A helium-neon laser head on an instrument's arm needs a cover that keeps fingers, dust and room light away, and 30 are needed a year. Counted from the mount's flange, the cover fits over a Ø47.95 spigot 17 mm long, with three M2.5 threads at 9 mm (30°, 150° and 270°), then passes a Ø47 sleeve up to 112 mm and the head's end at 168 mm. The head's Ø4 cable bends there and leaves at 90° through a split grommet for a 6 mm hole; it carries a moulded plug of 18 × 10 mm, and the cover must come off over head and plug for service. People lean on the far end with up to 150 N.

A plain tube of 6061-T6, Ø52 outside and Ø48 inside, slides over spigot and sleeve. It is held by three countersunk M2.5 screws.

It is 202 mm long. The cable's hole sits at 190 mm, 22 mm behind the head, which gives the cable its length to bend. The plug can't pass a 6 mm hole, so a slit 4.2 mm wide runs from the hole to the open end. With the end cap off, the cable lifts out sideways, and the tube then slides off over head and plug.

The cap screws into an M49 × 1 thread inside the end. The thread's bore leaves 1.5 mm of wall.

A hand's 150 N at the end makes 30 N m at the flange, which is 8 MPa in the plain 2 mm wall. The slit lies at the far end, where there is hardly any bending. The tube is turned, slit and drilled, then black anodised.

The model, in CadQuery:

```python
"""Laser tube."""

import math

import cadquery as cq

CLEARANCE = {2: 2.4, 2.5: 2.9, 3: 3.4, 4: 4.5, 5: 5.5, 6: 6.6, 8: 9}
SUNK_HEAD = 2.24  # ISO 10642, times the thread
EDGE = 0.4
SOURCE_SCREWS = (30, 150, 270)
TUBE_D, TUBE_L, TUBE_WALL, TUBE_SCREW_Z, TUBE_CABLE_Z, TUBE_HOLE = 52, 202, 2, 9, 190, 6
TUBE_SLIT = 4.2  # from the cable's hole to the end: with the cap off, the cable lifts out
LASER_TUBE = (TUBE_D, TUBE_L, SOURCE_SCREWS, TUBE_SCREW_Z, TUBE_HOLE, TUBE_CABLE_Z)
CAP_THREAD = 6
CAP_PITCH = 1
SUNK = 0.15


def radial(radius, angles, z):
    """Workplanes round the z axis that look outward."""
    planes = []
    for a in angles:
        x, y = math.cos(math.radians(a)), math.sin(math.radians(a))
        planes.append(cq.Workplane(cq.Plane((radius * x, radius * y, z), (0, 0, 1), (x, y, 0))))
    return planes


def countersink(part, place, m, depth, sunk=0):
    """Countersunk hole from a workplane that stands EDGE above the surface."""
    mouth = SUNK_HEAD * m + 2 * (sunk + EDGE)
    return part.copyWorkplane(place).cskHole(CLEARANCE[m], mouth, 90, depth + EDGE)


def cap_thread(d):
    """The fine thread inside the end of a tube of this diameter."""
    return d - 2 * TUBE_WALL + CAP_PITCH


def cover_tube(d, length, screws, screw_z, hole, hole_z):
    tube = (
        cq.Workplane("XY")
        .circle(d / 2)
        .extrude(length)
        .faces(">Z")
        .edges()
        .chamfer(EDGE)
        .faces(">Z")
        .workplane()
        .hole(d - 2 * TUBE_WALL)
        .faces(">Z")
        .workplane(origin=(0, 0, length))
        .hole(cap_thread(d), CAP_THREAD + 2 * CAP_PITCH)
    )
    for place in radial(d / 2 + EDGE, screws, screw_z):
        tube = countersink(tube, place, 2.5, 2 * TUBE_WALL, SUNK)
    cable = cq.Workplane("XZ", origin=(0, 0, hole_z)).circle(hole / 2).extrude(-d)
    return tube.cut(cable)


def tube_slit():
    return (
        cq.Workplane("XZ", origin=(0, 0, TUBE_L))
        .rect(TUBE_SLIT, 2 * (TUBE_L - TUBE_CABLE_Z))
        .extrude(-TUBE_D)
    )


result = cover_tube(*LASER_TUBE).cut(tube_slit())
```
